- Middle section of a small servo's housing, between two covers; 50,000 a year, used indoors.
- Datum: centre of the upper joint face, z up. Lower joint: z −17.4. Outline within 41 x 20.5 mm.
- Motor: 17 x 18 can at x −9.95, front face z −4.3, 5 mm pilot, M1.6 threads at y ±5.25. Its 3.9 mm pinion ends at z −0.75.
- Wheel meshing with it: 15 mm, x −1.1, z −1.95 to −0.95. Above the pinion turns a cup, bore 7.6, x −10.1, z −0.7 to 4.0.
- Output wheel: 16.9 mm, x 10, underside z 1.0.
- Pressed in: bearing 10 x 3 (x 10, underside z −5.3, 156 N); pin seat 4.5 x 1.6 (x −1.1, top z −2.05); bush 3.4 x 1.6 (x −10.1, top z 3.9).
- Sensor: x 10, face z −6.7, pilot 4.5. Its two ears, upper face z −10.4, are held by 1.7 x 6 screws at (4.3, ±5).
- Board: top z −23.2, 1.2 mm holes at x 13.9, y ±7.
- Upper cover's opening: 37.6 x 17.6, to be aligned without play.
- Lower cover's opening: 37.8 x 17.8. Both its long walls have a window at x 6.3, 10.2 wide and open to the joint, for a 7.9 mm socket on the board.
- 2 mm screws pass at (±17.8, ±7.8).

One moulding in PA6-GF30 can place every axis, so bearing, seat, bush and motor pilot share one deck, 2 mm thick with its top at z −2.3. The mould opens at the lower joint.

- The bearing pocket is 9.96 mm, 0.04 under the ring. The core pin that forms it also forms the sensor's 4.52 mm pilot hole, which keeps the two in line.
- The bush must stand above the motor pinion. A hood of 6.8 mm covers the pinion and carries the bush on a post. It is cut open toward the wheel, and fits inside the turning cup.
- The motor pilot fits without play. The partition beside the can stands 0.2 mm clear, so the pilot alone centres the motor.
- A lip, 1.6 mm high and 0.8 mm beyond x 5, fills the cover's opening at 0.01 mm tight a side.
- A new mould can miss the bearing pocket by 0.055 mm, which is more than its press, and the lip by more than 0.01 mm. The holes for seat and bush, 0.03 mm tight, and for the motor pilot, drawn at its own 5 mm, are as easily missed. So at the mould's trial the core pins of all four holes are ground to size, and the lip's steel is fitted to the cover.
- Ribs run down the walls to the board, where two 1.15 mm pegs enter its holes.
- The screw passages are cored from both ends, which halves the draft's growth.

The part in build123d (millimetres):

```python
"""Middle case."""

from math import acos, cos, pi, radians, tan
from typing import NamedTuple
from build123d import *

LENGTH, WIDTH = 40, 20  # at the lower seam, where the case is widest
BOTTOM_H = 10.3
MIDDLE_H = 17.4
CORNER_R = 1.2
SEAM_BREAK = 0.15
WALL, DRAFT, LEAD_IN, INSIDE_R, FLOOR_R = 1.1, 0.5, 0.3, 0.4, 0.3
TAPER = MIDDLE_H * tan(radians(DRAFT))  # the middle case is so much narrower a side at the upper seam
COVER_INSET = 0.1  # and so much the top cover
SCREW_X, SCREW_Y = 17.8, 7.8
COLUMN_R = 2.1
SCREW_HOLE_D = 2.2
WINDOW_X = 6.3


class Gear(NamedTuple):
    module: float
    teeth: int
    shift: float
    face: float
    angle: float = 20
    backlash: float = 0.02  # taken off this gear's teeth

    @property
    def pitch_r(self):
        return self.module * self.teeth / 2

    @property
    def tip_r(self):
        return self.pitch_r + self.module * (1 + self.shift)

    @property
    def root_r(self):
        return self.pitch_r - self.module * (1.25 - self.shift)

    @property
    def base_r(self):
        return self.pitch_r * cos(radians(self.angle))

    def half_angle(self, r):
        """Half a tooth's thickness at a radius, in radians."""
        alpha, roll = radians(self.angle), acos(min(self.base_r / r, 1))
        thickness = self.module * (pi / 2 + 2 * self.shift * tan(alpha)) - self.backlash
        return thickness / (2 * self.pitch_r) + tan(alpha) - alpha - (tan(roll) - roll)


class Stub(NamedTuple):
    """A pinion's end, turned down to stumps of its teeth, and the bore of the wheel that is broached to take them."""
    gear: Gear
    d: float
    bore: float
    length: float


def centres(pinion_gear, wheel_gear):
    return pinion_gear.pitch_r + wheel_gear.pitch_r + pinion_gear.module * (pinion_gear.shift + wheel_gear.shift)


MOTOR_PINION, WHEEL_1 = Gear(0.3, 10, 0.45, 2.0, backlash=0), Gear(0.3, 49, -0.45, 1.0, backlash=0.06)
PINION_1 = Gear(0.3, 12, 0.45, 1.85)
PINION_2, WHEEL_3 = Gear(0.3, 12, 0.3, 2.9, 25, 0.01), Gear(0.3, 48, -0.3, 2.3, 25, 0.03)
PINION_3, OUTPUT_WHEEL = Gear(0.5, 12, 0.3, 5.35, 25, 0.01), Gear(0.5, 32, -0.1, 4.9, 25, 0.01)
OUTPUT_X = 10
CENTRE_X = OUTPUT_X - centres(PINION_3, OUTPUT_WHEEL)
OUTER_X = CENTRE_X - centres(PINION_2, WHEEL_3)
MOTOR_X = CENTRE_X - centres(MOTOR_PINION, WHEEL_1)
PRESS, PLASTIC_PRESS, BREAK = 0.03, 0.04, 0.1
FILM = 0.05
THRUST = 0.1
CUP_T = 1.8
SEAT_D, BUSH_D, SEAT_L, SEAT_PROUD = 4.5, 3.4, 1.6, 0.25
STUB_1 = Stub(PINION_1, 3.9, 3.4, WHEEL_1.face + THRUST)
STUB_2 = Stub(PINION_2, 3.9, 3.4, CUP_T + THRUST)
STUB_3 = Stub(PINION_3, 6.4, 5.5, WHEEL_3.face + THRUST)
FLOOR_Z, FLOOR_T = -2.3, 2  # the deck of the middle case
UNDER_Z = FLOOR_Z - FLOOR_T
GEAR_1_Z = FLOOR_Z + SEAT_PROUD
GEAR_3_Z = GEAR_1_Z + STUB_1.length + PINION_1.face + FILM
GEAR_3_TOP = GEAR_3_Z + PINION_3.face + STUB_3.length
GEAR_2_Z = GEAR_3_TOP - PINION_2.face - STUB_2.length
LOWER_BEARING = (6, 10, 3)
RING_SHARE, RING_RELIEF, SLIP = 1 / 7, 0.25, 0.01
LIP_T, LIP_H, LIP_PRESS = 0.8, 1.6, 0.01  # the lip is a spigot without play, which lines up the bearings and the seats
LIP_LOW_H, LIP_STEP_X = 0.8, 5  # it is lower beneath the output wheel
HOOD_D, HOOD_FRONT, HOOD_CEILING, HOOD_TOP, POST_D, POST_CORE_D = 6.8, 1.4, -0.45, 0.75, 5, 2.4
BEARING_BOSS_D, POT_Z, POT_PLAY = 12.6, -6.7, 0.02
PARTITION_T, PARTITION_H, MOTOR_GAP = 1.2, 11, 0.2
TONGUE_X, TONGUE_L, TONGUE_T, TONGUE_PLAY = 14.7, 1.4, 1.1, 0.1
PEG_X, PEG_Y, PEG_D, PEG_L, PEG_POST_DEPTH = 13.9, 7, 1.15, 1.4, 2.7
CHEEK_SPAN, CHEEK_T, CHEEK_DEPTH = 9.3, 0.8, 2.8
SENSOR_BOSS_D, SENSOR_PILOT_D = 3.5, 1.3
MOTOR_D = 17
MOTOR_PILOT_D = 5
MOTOR_SCREW_Y = 5.25
MOTOR_HOLE_D = 1.8
POT_H = 4.5
POT_PILOT_D = 4.5
POT_PILOT_L = 1
POT_EAR_X = -5.7
POT_EAR_Y = 5
POT_EAR_T = 0.8
BOARD_T = 1
BOARD_Z = 3.5  # the board's underside, from the underside of the lower cover
ON_FLOOR = (Align.CENTER, Align.CENTER, Align.MIN)
HANGING = (Align.CENTER, Align.CENTER, Align.MAX)
SCREW_PLACES = [(sx * SCREW_X, sy * SCREW_Y) for sx in (-1, 1) for sy in (-1, 1)]
PEG_PLACES = [(PEG_X, side * PEG_Y) for side in (-1, 1)]


def level(z):
    return Plane.XY.offset(z)


def underside(z):
    """A sketch plane that looks down."""
    return Plane(origin=(0, 0, z), x_dir=(1, 0, 0), z_dir=(0, 0, -1))


def outline(plane, grow=0):
    """The case's footprint."""
    with BuildSketch(plane) as sketch:
        RectangleRounded(LENGTH + 2 * grow, WIDTH + 2 * grow, CORNER_R + grow)
    return sketch.sketch


def walls(part):
    """The faces of a straight extrusion that run along z."""
    return [face for face in part.faces() if face.bounding_box().size.Z > BREAK]


def corner_blocks(narrow, wide, radius, angle=DRAFT):
    """Four drafted blocks between two heights, each from round a case screw out past the corner."""
    side, plane = 4 * radius, (level if narrow > wide else underside)(narrow)
    with BuildPart() as block:
        with BuildSketch(plane):
            RectangleRounded(side, side, radius)
        extrude(amount=-abs(wide - narrow))
        draft(walls(block.part), plane, angle)
    with BuildPart() as blocks:
        with GridLocations(2 * (SCREW_X - radius) + side, 2 * (SCREW_Y - radius) + side, 2, 2):
            add(block.part)
    return blocks.part


def room(mouth, end, grow=0, column=COLUMN_R):
    """The inside of the case between its four screw columns, drafted from its mouth to its end."""
    plane, columns = (level if end > mouth else underside)(mouth), corner_blocks(mouth, end, column)
    with BuildPart() as space:
        with BuildSketch(plane):
            Rectangle(LENGTH + 2 * (grow - WALL), WIDTH + 2 * (grow - WALL))
        extrude(amount=abs(end - mouth))
        draft(walls(space.part), plane, DRAFT)
        add(columns, mode=Mode.SUBTRACT)
        upright = [edge for edge in space.edges() if edge.bounding_box().size.Z > BREAK]
        fillet([edge for edge in upright if abs(edge.center().X) > SCREW_X + SLIP or abs(edge.center().Y) > SCREW_Y + SLIP], INSIDE_R)
        fillet(space.edges().group_by(Axis.Z)[-1 if end > mouth else 0], FLOOR_R)
    return space.part


def half_section(points):
    """A turned piece's section, from (radius, height) points."""
    with BuildSketch(Plane.XZ) as sketch:
        Polygon(*points, align=None)
    return sketch.sketch


def ring_radii(bearing):
    """The inner ring's outside and the outer ring's inside."""
    bore, outside, _ = bearing
    wall = RING_SHARE * (outside - bore)
    return bore / 2 + wall, outside / 2 - wall


def pocket(diameter, depth):
    """A blind hole along +z, with a lead-in at its mouth."""
    r = diameter / 2
    section = half_section([(0, 0), (r + LEAD_IN / 2, 0), (r, LEAD_IN), (r, depth), (0, depth)])
    with BuildPart(mode=Mode.PRIVATE) as hole:
        revolve(section, Axis.Z)
    return hole.part


def seat_pocket(diameter):
    return pocket(diameter - PRESS, SEAT_L - SEAT_PROUD)


def cored(places, end_d, mouth, end):
    """Round holes that widen by the draft from their end to their mouth."""
    depth = abs(end - mouth)
    with BuildPart(mode=Mode.PRIVATE) as holes:
        with Locations((level if end > mouth else underside)(mouth)):
            with Locations(*places):
                Cone(end_d / 2 + depth * tan(radians(DRAFT)), end_d / 2, depth, align=ON_FLOOR)
    return holes.part


def screw_passages(mouth, end):
    return cored(SCREW_PLACES, SCREW_HOLE_D, mouth, end)


def pinion_room():
    return cored([(MOTOR_X, 0)], MOTOR_PILOT_D - BREAK, FLOOR_Z, HOOD_CEILING)


def bearing_room():
    """One core pin forms the lower bearing's pocket, the relief under its inner ring, and the potentiometer's pilot hole."""
    _, outside, width = LOWER_BEARING
    with BuildPart(mode=Mode.PRIVATE) as space:
        with Locations(Location((OUTPUT_X, 0, FLOOR_Z), (180, 0, 0))):
            add(pocket(outside - PLASTIC_PRESS, width))
            Cylinder(ring_radii(LOWER_BEARING)[1], width + RING_RELIEF, align=ON_FLOOR)
            Cylinder((POT_PILOT_D + POT_PLAY) / 2, FLOOR_Z - POT_Z - LEAD_IN, align=ON_FLOOR)
    return space.part


def middle_case_skin():
    """The middle case's outer body."""
    with BuildPart() as skin:
        extrude(outline(level(-MIDDLE_H)), MIDDLE_H, taper=DRAFT)
        chamfer(skin.edges().group_by(Axis.Z)[-1], SEAM_BREAK)
    return skin.part


board_top, post_top = BOARD_Z + BOARD_T - BOTTOM_H - MIDDLE_H, GEAR_2_Z - SEAT_PROUD
inner_y, lip_grow, lip_column = WIDTH / 2 - WALL, LIP_PRESS - COVER_INSET, COLUMN_R - LIP_PRESS
ear_places, ear_z = [(OUTPUT_X + POT_EAR_X, side * POT_EAR_Y) for side in (-1, 1)], POT_Z - POT_H + POT_EAR_T
skin = middle_case_skin()
with BuildPart() as lip:
    add(room(0, LIP_H, lip_grow, lip_column))
    split(bisect_by=Plane.YZ.offset(LIP_STEP_X), keep=Keep.BOTTOM)
    add(room(0, LIP_LOW_H, lip_grow, lip_column))
with BuildPart() as hood:
    with BuildSketch(level(FLOOR_Z)):
        with Locations((MOTOR_X, 0)):
            Circle(HOOD_D / 2)
        with Locations((MOTOR_X + HOOD_FRONT, 0)):
            Rectangle(HOOD_D, HOOD_D, align=(Align.MIN, Align.CENTER), mode=Mode.SUBTRACT)
    extrude(amount=HOOD_TOP - FLOOR_Z, taper=DRAFT)
    with BuildSketch(level(HOOD_CEILING)):
        with Locations((OUTER_X, 0)):
            Circle(POST_D / 2)
    extrude(amount=post_top - HOOD_CEILING, taper=DRAFT)
with BuildPart() as tongues:
    with BuildSketch(underside(UNDER_Z)):
        with GridLocations(2 * (TONGUE_X + TONGUE_L / 2), 2 * (inner_y - TONGUE_T / 2), 2, 2):
            Rectangle(2 * (TONGUE_L + TAPER), TONGUE_T + WALL / 2)
        with Locations((PEG_X, 0)), GridLocations(0, 2 * inner_y - PEG_POST_DEPTH, 1, 2):
            Rectangle(TONGUE_L + 2 * TAPER, PEG_POST_DEPTH + WALL / 2)
    extrude(amount=MIDDLE_H + UNDER_Z, taper=DRAFT)
    with BuildSketch(underside(-MIDDLE_H)):
        with GridLocations(2 * TONGUE_X, 2 * (inner_y - TONGUE_PLAY) - TONGUE_T, 2, 2):
            Rectangle(TONGUE_L, TONGUE_T)
        with Locations((PEG_X, 0)), GridLocations(0, 2 * (inner_y - TONGUE_PLAY) - PEG_POST_DEPTH, 1, 2):
            Rectangle(TONGUE_L, PEG_POST_DEPTH)
    extrude(amount=-MIDDLE_H - board_top, taper=2 * DRAFT)
    # The two beside the motor stand as clear of its can as the pocket's wall does
    add(cored([(MOTOR_X, 0)], MOTOR_D + 2 * MOTOR_GAP, board_top, UNDER_Z), mode=Mode.SUBTRACT)
with BuildPart() as peg:
    Cylinder(PEG_D / 2, PEG_L, align=HANGING)
    chamfer(peg.edges().sort_by(Axis.Z)[0], LEAD_IN)
with BuildPart() as case:
    add(skin)
    # Lip that locates the top cover, the gear well, and the room below the deck
    add(lip.part)
    add(room(LIP_H, FLOOR_Z, lip_grow - LIP_T, lip_column + LIP_T), mode=Mode.SUBTRACT)
    add(room(-MIDDLE_H, UNDER_Z), mode=Mode.SUBTRACT)
    # Wall of the motor pocket
    with BuildSketch(underside(UNDER_Z)):
        with Locations((MOTOR_X + MOTOR_D / 2 + MOTOR_GAP, 0)):
            Rectangle(PARTITION_T, WIDTH - WALL, align=(Align.MIN, Align.CENTER))
    extrude(amount=PARTITION_H, taper=DRAFT)
    # Tongues that locate the bottom cover, each on a rib; the board is soldered while it lies against them
    add(tongues.part)
    # Pegs that locate the board
    with Locations(level(board_top)), Locations(*PEG_PLACES):
        add(peg.part)
    # Cheeks that close the windows beside the sockets, and steady the board against the plug
    with BuildSketch(underside(UNDER_Z)):
        with Locations((WINDOW_X, 0)), GridLocations(CHEEK_SPAN, 2 * inner_y - CHEEK_DEPTH, 2, 2):
            Rectangle(CHEEK_T + 2 * TAPER, CHEEK_DEPTH + WALL / 2)
    extrude(amount=MIDDLE_H + UNDER_Z, taper=DRAFT)
    with BuildSketch(underside(-MIDDLE_H)):
        with Locations((WINDOW_X, 0)), GridLocations(CHEEK_SPAN, 2 * (inner_y - TONGUE_PLAY) - CHEEK_DEPTH, 2, 2):
            Rectangle(CHEEK_T, CHEEK_DEPTH)
    extrude(amount=-MIDDLE_H - board_top, taper=DRAFT)
    # Hood over the motor pinion, with the post of the lower pivot bush; the motor's pilot has no play
    add(hood.part)
    with Locations((MOTOR_X, 0, UNDER_Z)):
        add(pocket(MOTOR_PILOT_D, FLOOR_T), mode=Mode.SUBTRACT)
    add(pinion_room(), mode=Mode.SUBTRACT)
    with Locations(Location((OUTER_X, 0, post_top), (180, 0, 0))):
        add(seat_pocket(BUSH_D), mode=Mode.SUBTRACT)
    add(cored([(OUTER_X, 0)], POST_CORE_D, post_top, HOOD_TOP), mode=Mode.SUBTRACT)
    with Locations(*[(MOTOR_X, side * MOTOR_SCREW_Y, UNDER_Z) for side in (-1, 1)]):
        Cylinder(MOTOR_HOLE_D / 2, FLOOR_T, align=ON_FLOOR, mode=Mode.SUBTRACT)
    # Pocket of the centre pin's seat
    with Locations(Location((CENTRE_X, 0, FLOOR_Z), (180, 0, 0))):
        add(seat_pocket(SEAT_D), mode=Mode.SUBTRACT)
    # Boss under the lower bearing, on which the potentiometer bears, and the bosses of its screws
    with BuildSketch(underside(UNDER_Z)):
        with Locations((OUTPUT_X, 0)):
            Circle(BEARING_BOSS_D / 2)
    extrude(amount=UNDER_Z - POT_Z, taper=DRAFT)
    with BuildSketch(underside(UNDER_Z)):
        with Locations(*ear_places):
            Circle(SENSOR_BOSS_D / 2)
    extrude(amount=UNDER_Z - ear_z, taper=DRAFT)
    add(bearing_room(), mode=Mode.SUBTRACT)
    with Locations((OUTPUT_X, 0, POT_Z)):
        add(pocket(POT_PILOT_D + POT_PLAY, POT_PILOT_L), mode=Mode.SUBTRACT)
    with Locations(level(ear_z)), Locations(*ear_places):
        add(pocket(SENSOR_PILOT_D, UNDER_Z - ear_z), mode=Mode.SUBTRACT)
    # Screw passages, cored from both ends
    add([screw_passages(0, -MIDDLE_H / 2), screw_passages(-MIDDLE_H, -MIDDLE_H / 2)], mode=Mode.SUBTRACT)

result = case.part
```
